Rear end of a servo motor, IP65, 1,500 a year. z = 0 is the joint with the housing, rearward positive; angles are seen from the rear, 90° on top.

- Housing: bore 125 H7; M6 threads on a 142 mm circle at 30, 150, 210 and 330°. M10 bolts on a 165 mm circle, at the corners, need a clear path past the part.
- Bearing 25 × 52 × 15 at z = −16 to −1: 300 N across, free to slide, with springs behind it to z = 2 pressing 195 N. The 25 mm shaft runs on to the rear.
- Winding: ends at z = −20, but for a thermal switch at 42 to 50 mm radius, which reaches z = −16.
- Tacho stator: 69.92 mm body from z = 10, 88 mm flange seated at z = 16, three M3 studs on an 80 mm circle at 7.5, 127.5 and 247.5°.
- Cover: spigot 122.98 mm, 7 mm long, joint at z = 42; M4 screws on a 109 mm circle at 45° and so on.
- M23 plug at 67.5°, z = 21.5, flange face 64.5 mm from the axis: body 19.8 mm, M2.5 screws on a 19.8 mm square, in thread lock that also seals their threads, which run through to the inside.

Hub, neck, bosses and plug pad point three ways, so this is an A356 gravity die casting, turned from both sides in a few cuts.

The 4 mm plate follows a 140 mm square with hollow corners, which clears the mounting bolts; it thickens to 8 mm under the M6 screws. A 124.92 mm spigot with an O-ring enters the housing.

The hub reaches forward to z = −17, 3 mm short of the winding. Its bore is 52.02 mm H6, so the bearing can slide, and its floor at z = 2 takes the springs. A 34 mm hole lets the shaft through. Behind it a ring bored to 70 mm H7 centres the tacho.

The neck is 131 mm outside at its root, with 6 mm of wall that the draft thins to 4.9 mm, and ends in a 123 mm H7 register for the cover. Its floor is at 34.7 mm, so the cover closes on the rim and not on the spigot's end. A flat cut on a cast pad seats the plug and its O-ring.

The part in FreeCAD (millimetres):

```python
"""Rear shield."""

import math

import FreeCAD as App
import Part
from FreeCAD import Vector

SQUARE = 140
STOCK = 1  # on the cut faces of the castings
SPIGOT_LENGTH, SPIGOT_PLAY = 7, 0.08
GROOVE_WIDTH = 2.7
GROOVE_DEPTH = 1.65
GROOVE_AT = 3.4
FACE_CORD = 1.5
FACE_RECESS = 1.15
SIGNAL_RING = 20.5
TIE_CIRCLE = 142
REAR_TIES = (30, 150, 210, 330)
TIE_GRIP = 8
PITCH = {2.5: 0.45, 3: 0.5, 4: 0.7, 6: 1, 8: 1.25}
TAP_DRILL = {2.5: 2.05, 3: 2.5, 4: 3.3, 6: 5, 8: 6.8}
CLEARANCE = {2.5: 2.9, 3: 3.4, 4: 4.5, 6: 6.6}
DRILL_POINT = 140
CORNERS = (45, 135, 225, 315)
SPIGOT_INSIDE = 113
ARM_HALF, HOLLOW_RADIUS = 46, 14
STATOR_D = 125
REAR_PLATE, REAR_LENGTH, NECK_D, TIE_BOSS_D = 4, 42, 131, 12
PAD_ANGLES, PAD_WIDTH, PAD_FLAT = (67.5, 112.5), 31, 65.8
PLUG_FLAT, FEEDBACK_PLUG_AT = 64.5, 21.5
NECK_INSIDE, REAR_WEB, REAR_HUB_D, REAR_HUB_END, REAR_SHAFT_HOLE = 119, 7, 64, -17, 34
REAR_BEARING, REAR_FLOOR = (25, 52, 15), 2  # 6205
COVER_REGISTER, COVER_CIRCLE, COVER_THREAD = 123, 109, 11
COVER_SEAT = REAR_LENGTH - SPIGOT_LENGTH - 0.3
TACHO_D = 70
TACHO_FLANGE_D = 88
TACHO_SEAT = 16
TACHO_RING_D = 77
POST_BOSS_D = 9
POST_CIRCLE = 80
POST_ANGLES = (30, 150, 270)
POST_THREAD = 6
BOARD_TURN = PAD_ANGLES[0] - 90
SEAT_FIT = 0.01
SIGNAL_FLANGE = 25
SIGNAL_HOLES = 19.8
SIGNAL_HOLE = 20

ORIGIN, Z_AXIS = Vector(0, 0, 0), Vector(0, 0, 1)


def polar(radius, angle):
    return radius * math.cos(math.radians(angle)), radius * math.sin(math.radians(angle))


def on_circle(diameter, angles):
    return [polar(diameter / 2, a) for a in angles]


def on_square(pitch):
    return [(x * pitch / 2, y * pitch / 2) for x, y in ((1, 1), (-1, 1), (-1, -1), (1, -1))]


def slope(angle):
    return math.tan(math.radians(angle))


def outline(points, z=0):
    """A closed outline; a third number rounds that corner."""
    corners = []
    for k, p in enumerate(points):
        corner = Vector(p[0], p[1], z)
        if len(p) == 2:
            corners.append((corner,))
            continue
        before, after = points[k - 1], points[(k + 1) % len(points)]
        back = (Vector(before[0], before[1], z) - corner).normalize()
        on = (Vector(after[0], after[1], z) - corner).normalize()
        half = back.getAngle(on) / 2
        reach = p[2] / math.tan(half)
        middle = corner + (back + on).normalize() * (p[2] / math.sin(half) - p[2])
        corners.append((corner + back * reach, middle, corner + on * reach))
    edges = []
    for a, b in zip(corners, corners[1:] + corners[:1]):
        if len(a) == 3:
            edges.append(Part.Arc(*a).toShape())
        edges.append(Part.LineSegment(a[-1], b[0]).toShape())
    return Part.Wire(edges)


def turned(points):
    """A body of revolution about z from (radius, z) corners."""
    face = Part.Face(outline(points))
    face.rotate(ORIGIN, Vector(1, 0, 0), 90)
    return face.revolve(ORIGIN, Z_AXIS, 360)


def drill_depth(size, thread):
    return thread + 3 * PITCH[size]


def drill_tip(diameter):
    return diameter / 2 / slope(DRILL_POINT / 2)


def drilled(diameter, depth):
    """A blind hole, from z = 0 downward."""
    return turned([(0, 0), (diameter / 2, 0), (diameter / 2, -depth), (0, -depth - drill_tip(diameter))])


def tapped(size, thread):
    """A blind tapped hole, from z = 0 downward."""
    core, depth = TAP_DRILL[size], drill_depth(size, thread)
    return turned([(0, 0), (size / 2, 0), (size / 2, -thread), (core / 2, -thread), (core / 2, -depth), (0, -depth - drill_tip(core))])


def radial(angle, distance, z):
    """A place on the side of a round piece: its z points outward, its y along the axis."""
    turn = App.Rotation(Vector(*polar(1, angle + 90), 0), Z_AXIS, Vector(*polar(1, angle), 0), "ZXY")
    return App.Placement(Vector(*polar(distance, angle), z), turn)


def spigot(register, root, way):
    """Contour of a sealed spigot from its end to its root, with the lead-in for the bore."""
    r, end = (register - SPIGOT_PLAY) / 2, root + way * SPIGOT_LENGTH
    return [(r - 0.4, end), (r, end - way), (r, root)]


def groove(register, root, way):
    middle = root + way * GROOVE_AT
    inside, outside = register / 2 - GROOVE_DEPTH, register / 2 + 1
    start, end = middle - GROOVE_WIDTH / 2, middle + GROOVE_WIDTH / 2
    return turned([(inside, start), (outside, start), (outside, end), (inside, end)])


def face_recess(bore):
    """The seat of an O-ring in a face, from z = 0 downward: the faces close metal to metal."""
    return Part.makeCylinder(bore / 2 + FACE_CORD, FACE_RECESS, Vector(0, 0, -FACE_RECESS))


def pad(width, root, start, end):
    """A flat, drafted pad along +x; start and end are (distance of its face, z)."""
    sections = []
    for face, z in (start, end):
        half = width / 2 - (z - start[1]) * slope(1)
        sections.append(outline([(root, -half), (face, -half), (face, half), (root, half)], z))
    return Part.makeLoft(sections, True, True)


def slot(length, width, z):
    """A slot along x, centred on the z axis."""
    x, r = (length - width) / 2, width / 2
    return Part.Wire([
        Part.LineSegment(Vector(-x, -r, z), Vector(x, -r, z)).toShape(),
        Part.Arc(Vector(x, -r, z), Vector(x + r, 0, z), Vector(x, r, z)).toShape(),
        Part.LineSegment(Vector(x, r, z), Vector(-x, r, z)).toShape(),
        Part.Arc(Vector(-x, r, z), Vector(-x - r, 0, z), Vector(-x, -r, z)).toShape(),
    ])


def slot_boss(length, width, start, end, taper, distance, angle):
    """A drafted boss that lies radially, its middle at the given distance from the axis."""
    inset = (end - start) * slope(taper)
    boss = Part.makeLoft([slot(length, width, start), slot(length - 2 * inset, width - 2 * inset, end)], True, True)
    boss.translate(Vector(distance, 0, 0))
    boss.rotate(ORIGIN, Z_AXIS, angle)
    return boss


def cross_corners(inset=0):
    """The frame's outline, with a hollow at each corner, drawn in by the inset."""
    side, arm = SQUARE / 2 - inset, ARM_HALF - inset
    quarter = [(side, -arm, 2 - inset), (side, arm, 2 - inset), (arm, arm, HOLLOW_RADIUS + inset)]
    turns = ((1, 0), (0, 1), (-1, 0), (0, -1))
    return [(x * c - y * s, x * s + y * c, r) for c, s in turns for x, y, r in quarter]


REAR_FRONT_FACE = [(SPIGOT_INSIDE / 2 - 2, -SPIGOT_LENGTH), *spigot(STATOR_D, 0, -1), (SQUARE * 0.62, 0)]
REAR_BEARING_SEAT = [(REAR_HUB_D / 2 + 2, REAR_HUB_END), (REAR_BEARING[1] / 2 + 0.7, REAR_HUB_END), (REAR_BEARING[1] / 2 + SEAT_FIT, REAR_HUB_END + 0.7),
                     (REAR_BEARING[1] / 2 + SEAT_FIT, REAR_FLOOR), (REAR_SHAFT_HOLE / 2 - 1, REAR_FLOOR)]
REAR_COVER_SEAT = [(NECK_D / 2 + 3, REAR_LENGTH), (COVER_REGISTER / 2 + 0.6, REAR_LENGTH), (COVER_REGISTER / 2, REAR_LENGTH - 1.5), (COVER_REGISTER / 2, COVER_SEAT),
                   (COVER_CIRCLE / 2 - 6.5, COVER_SEAT)]
REAR_TACHO_SEAT = [(TACHO_FLANGE_D / 2 + 2, TACHO_SEAT), (TACHO_D / 2 + 0.5, TACHO_SEAT), (TACHO_D / 2, TACHO_SEAT - 0.5), (TACHO_D / 2, REAR_WEB + 2),
                   (TACHO_D / 2 - 3, REAR_WEB + 2)]
POST_HOLES = on_circle(POST_CIRCLE, [a + BOARD_TURN for a in POST_ANGLES])


def rear_shield_casting():
    end, rim, hub, seat = REAR_LENGTH + STOCK, -SPIGOT_LENGTH - STOCK, REAR_HUB_END - STOCK, TACHO_SEAT + STOCK
    lean = (end - REAR_PLATE) * slope(1)
    inset = (REAR_PLATE + STOCK) * slope(2)
    plate = Part.makeLoft([outline(cross_corners(), -STOCK), outline(cross_corners(inset), REAR_PLATE)], True, True)
    plate = plate.cut(Part.makeCylinder(NECK_INSIDE / 2 + 1, end - rim, Vector(0, 0, rim)))
    body = turned([(REAR_SHAFT_HOLE / 2, REAR_FLOOR - STOCK), (REAR_BEARING[1] / 2 - STOCK - 0.5, REAR_FLOOR - STOCK), (REAR_BEARING[1] / 2 - STOCK, hub),
                   (REAR_HUB_D / 2, hub), (REAR_HUB_D / 2 + 0.6, REAR_FLOOR, 3), (SPIGOT_INSIDE / 2 - 0.4, REAR_FLOOR, 3), (SPIGOT_INSIDE / 2, rim),
                   (STATOR_D / 2 + STOCK, rim), (STATOR_D / 2 + STOCK + 0.3, 0), (NECK_D / 2, REAR_PLATE - 1), (NECK_D / 2 - lean, end),
                   (NECK_INSIDE / 2 + lean, end), (NECK_INSIDE / 2, REAR_WEB, 3), (TACHO_RING_D / 2 + 0.4, REAR_WEB, 2), (TACHO_RING_D / 2, seat),
                   (TACHO_D / 2 - STOCK, seat), (TACHO_D / 2 - STOCK - 0.4, REAR_WEB, 1.5), (REAR_SHAFT_HOLE / 2 + 0.3, REAR_WEB)])
    casting = plate.fuse(body)
    bosses = []
    for angle in PAD_ANGLES:
        block = pad(PAD_WIDTH, NECK_INSIDE / 2 + 1.5, (PAD_FLAT, REAR_PLATE - 1), (PAD_FLAT - lean, end))
        block.rotate(ORIGIN, Z_AXIS, angle)
        bosses.append(block)
    for angle in REAR_TIES:
        bosses.append(slot_boss(TIE_BOSS_D + 5, TIE_BOSS_D, REAR_PLATE - 1, TIE_GRIP, 2, TIE_CIRCLE / 2 - 2.5, angle))
    for x, y in POST_HOLES:  # bosses for the tacho's studs
        bosses.append(Part.makeCone(POST_BOSS_D / 2 + 0.4, POST_BOSS_D / 2, seat - REAR_WEB + 1, Vector(x, y, REAR_WEB - 1)))
    for angle in CORNERS:  # bosses for the cover's screws
        bosses.append(slot_boss(14, 11, REAR_WEB - 1, COVER_SEAT + STOCK, 1, COVER_CIRCLE / 2 + 1.5, angle))
    for boss in bosses:
        casting = casting.fuse(boss)
    return casting.removeSplitter()


SEAT_AHEAD, SEAT_CORNER, SEAT_DEPTH = SIGNAL_FLANGE / 2 + 2, 4, 8


def plug_seat(width, length):
    """What is cut away for a signal plug: a flat that runs out to the rear, its bore, the O-ring's recess and four threads."""
    low, high = -SEAT_AHEAD, length - SEAT_AHEAD
    flat = outline([(-width / 2, low, SEAT_CORNER), (width / 2, low, SEAT_CORNER), (width / 2, high, SEAT_CORNER), (-width / 2, high, SEAT_CORNER)])
    seat = Part.Face(flat).extrude(Vector(0, 0, 15))
    holes = [drilled(SIGNAL_HOLE, SEAT_DEPTH), face_recess(SIGNAL_RING)]
    for x, y in on_square(SIGNAL_HOLES):
        holes.append(Part.makeCylinder(2.5 / 2, 8, Vector(x, y, -8)))
    return seat.multiFuse(holes).removeSplitter()


shield = rear_shield_casting()
shield = shield.cut(turned([*REAR_FRONT_FACE, (REAR_FRONT_FACE[-1][0], -20), (REAR_FRONT_FACE[0][0], -20)]))
for contour, clear in ((REAR_BEARING_SEAT, -20), (REAR_COVER_SEAT, 50), (REAR_TACHO_SEAT, 20)):
    shield = shield.cut(turned([*contour, (0, contour[-1][1]), (0, clear), (contour[0][0], clear)]))
shield = shield.cut(groove(STATOR_D, 0, -1))
for x, y in on_circle(TIE_CIRCLE, REAR_TIES):
    shield = shield.cut(Part.makeCylinder(CLEARANCE[6] / 2, 80, Vector(x, y, -20)))
for x, y in on_circle(COVER_CIRCLE, CORNERS):
    shield = shield.cut(tapped(4, COVER_THREAD).translated(Vector(x, y, COVER_SEAT)))
for x, y in POST_HOLES:
    shield = shield.cut(tapped(3, POST_THREAD).translated(Vector(x, y, TACHO_SEAT)))
# seat of the feedback plug
place = radial(PAD_ANGLES[0], PLUG_FLAT, FEEDBACK_PLUG_AT)
shield = shield.cut(plug_seat(PAD_WIDTH + 4, REAR_LENGTH).transformed(place.toMatrix()))

result = shield.removeSplitter()
Part.show(result)
```
